A soft hose whips about behind our pool cleaner and would wear through on rough plaster. Rings along it should take the wear.

The hose is 13.5 mm outside and bends freely. Each ring sits between two collars fixed on the hose, 20 mm across and 10 mm long, with 9.4 mm between them. The ring should turn on the hose, so that it wears evenly, and mustn't slip over a collar. Hose and collars have to stay at least 3 mm off the floor.

Jet force pushes a snagged ring against its collar with about 5 N. It must not mark a vinyl liner. Chlorinated water and sun. Six to a cleaner makes 360,000 a year.

TPU resists abrasion on plaster and is soft enough for a vinyl liner. It has to be a polyether grade with a UV stabiliser, as polyester TPU breaks down in water.

The ring is 30 mm across. With the hose resting low in the bore, the collars still clear the floor by more than 4 mm. It is 7 mm wide, which leaves 2.4 mm of play between the collars. Their faces meet the ring about 7.5 mm from the hose's axis, so only a bend of about 18 degrees from collar to collar uses up the play and pinches the ring. Over 9.4 mm that is a radius of about 29 mm, roughly twice the hose's diameter, where a soft hose is close to kinking. A ring 9 mm wide would have 0.4 mm of play, and a bend of 3 degrees would pinch it. The price of the narrower ring is about a quarter less TPU to wear away.

The bore is 14.8 mm, 1.3 over the hose, so the ring turns freely in a bend too: at a radius of 30 mm the hose bows by only 0.2 mm within it. It is also well under the collars' 20 mm, so 5 N cannot push it over them.

The outer edges are rounded by 3.2 mm, so that the ring rides over joints in the floor when the hose drags it sideways.

At 360,000 a year it is injection moulded. Bore and outside both taper from the middle toward the ends, so two equal mould halves meet there and either way round fits.

The part in build123d (millimetres):

```python
"""Wear ring."""

import math
from build123d import *

SWEEP_D = 13.5
WEAR_RING_D = 30
WEAR_RING_W = 7  # leaves 2.4 between the collars, so that a bend in the hose doesn't pinch it


def plan(corners, radii=0, z=0, inset=0):
    """A polygon with round corners at height z, its sides moved in by inset (corners counter-clockwise)."""
    points = [Vector(x, y, z) for x, y in corners]
    radii = radii if isinstance(radii, list) else [radii] * len(points)
    bends = []
    for before, here, after, radius in zip(points[-1:] + points, points, points[1:] + points[:1], radii):
        u, v = (here - before).normalized(), (after - here).normalized()
        here += Vector(-u.Y - v.Y, u.X + v.X) * (inset / (1 + u.dot(v)))
        if radius:
            radius = max(radius - math.copysign(1, u.cross(v).Z) * inset, 0.4)
            half = math.radians(u.get_angle(v)) / 2
            leg = radius * math.tan(half)
            bends.append([here - u * leg, here + (v - u).normalized() * (radius / math.cos(half) - radius), here + v * leg])
        else:
            bends.append([here])
    edges = []
    for bend, following in zip(bends, bends[1:] + bends[:1]):
        if len(bend) > 1:
            edges.append(Edge.make_three_point_arc(*bend))
        edges.append(Edge.make_line(bend[-1], following[0]))
    return Face(Wire(edges))


def turned(points, at=Location(), radii=0):
    """An outline of (radius, height) points, and the axis that it is revolved about."""
    axis = Plane(at)
    return at * Plane.XZ.location * plan(points, radii), Axis(axis.origin, axis.z_dir)


d = WEAR_RING_D
bore = SWEEP_D + 1.3
length = WEAR_RING_W
edge = 3.2

r, z = d / 2, length / 2
with BuildPart() as ring:
    revolve(*turned([(bore / 2, 0), (bore / 2 + 0.1, -z), (r - 0.3, -z), (r, 0), (r - 0.3, z), (bore / 2 + 0.1, z)], radii=[0, 0, edge, 0, edge, 0]))

result = ring.part
```
